In a pneumatic vacuum gate valve, an edge-welded bellows surrounds the drive linkage, with vacuum inside and air outside. This part joins the bellows' fixed lower end to the valve's bonnet plate. Heights are from the plate's top face.

- Plate: a recess 90.2 mm across and 8 mm deep, with a 51 mm bore below it. The recess floor has an O-ring groove from 68 to 77.6 mm diameter, 2.7 mm deep, for a 3.5 mm cord.
- Bellows: the last diaphragm is thin 316L sheet, 76 mm outside and 51 mm inside, lying at +2 mm. Its outer edge must be joined leak-tight; the rest must stay free to flex.
- From above, a flat ring with an 82 mm bore lies on the plate and presses the part down.
- The moving shaft and stem sweep a 43 mm circle through it.
- Vacuum to 1e-8 mbar, bake at 150 °C, no trapped gas.
- 60 a year, one per valve.

The hard part is joining thin sheet to a solid ring without a leak. I turn the ring from 316L, the same steel as the diaphragm, so the weld joins like to like.

- **Weld lip:** a rim 0.4 mm thick stands out 1.5 mm from a 73 mm neck, to the diaphragm's 76 mm. It melts together with the sheet, where a solid edge would draw the heat away. The rim hangs 1.6 mm clear of the flange.
- **Dished face:** inside the lip the face falls 0.8 mm toward the bore. The diaphragm can flex there, and the gap is open to the vacuum, so it traps no gas.
- **Flange:** 90 mm across and 8 mm thick, it fills the recess flush. Inside its 0.5 mm edge chamfer, the ring above bears on (89 − 82) / 2 = 3.5 mm of it. Its flat underside squeezes the cord by (3.5 − 2.7) / 3.5 = 23%.
- **Bore:** 51 mm, as in the plate, which leaves (51 − 43) / 2 = 4 mm round the moving parts.

The model, in FreeCAD:

```python
"""Bellows base."""

import FreeCAD as App
import Part
from FreeCAD import Vector

EDGE = 0.5
BELLOWS_D = 76
BELLOWS_BORE = 51
BASE_D = 90
BASE_T = 8
WELD_LIP_D, WELD_LIP_T, WELD_LIP_H, DISH = 73, 0.4, 2, 0.8  # the thin weld lip of the bellows' end rings


def rims(part, d):
    """The circular edges of one diameter."""
    return [e for e in part.Edges if isinstance(e.Curve, Part.Circle) and abs(2 * e.Curve.Radius - d) < 0.001]


def ring(outer, inner, z, height):
    """A ring about the z axis, from z upward."""
    base_point = Vector(0, 0, z)
    return Part.makeCylinder(outer / 2, height, base_point).cut(Part.makeCylinder(inner / 2, height, base_point))


def weld_lip(inner):
    """The bellows' last diaphragm lies on z = 0 and is fused to the thin rim; the face inside is dished clear of it."""
    profile = Part.makePolygon([
        Vector(inner / 2, 0, -WELD_LIP_H),
        Vector(WELD_LIP_D / 2, 0, -WELD_LIP_H),
        Vector(WELD_LIP_D / 2, 0, 0),
        Vector(inner / 2, 0, -DISH),
        Vector(inner / 2, 0, -WELD_LIP_H),
    ])
    lip = Part.Face(profile).revolve(Vector(0, 0, 0), Vector(0, 0, 1), 360)
    return lip.fuse(ring(BELLOWS_D, WELD_LIP_D, -WELD_LIP_T, WELD_LIP_T))


base = weld_lip(BELLOWS_BORE)
base = base.fuse(ring(BASE_D, BELLOWS_BORE, -WELD_LIP_H - BASE_T, BASE_T))
base = base.makeChamfer(EDGE, rims(base, BASE_D))

result = base
Part.show(result)
```
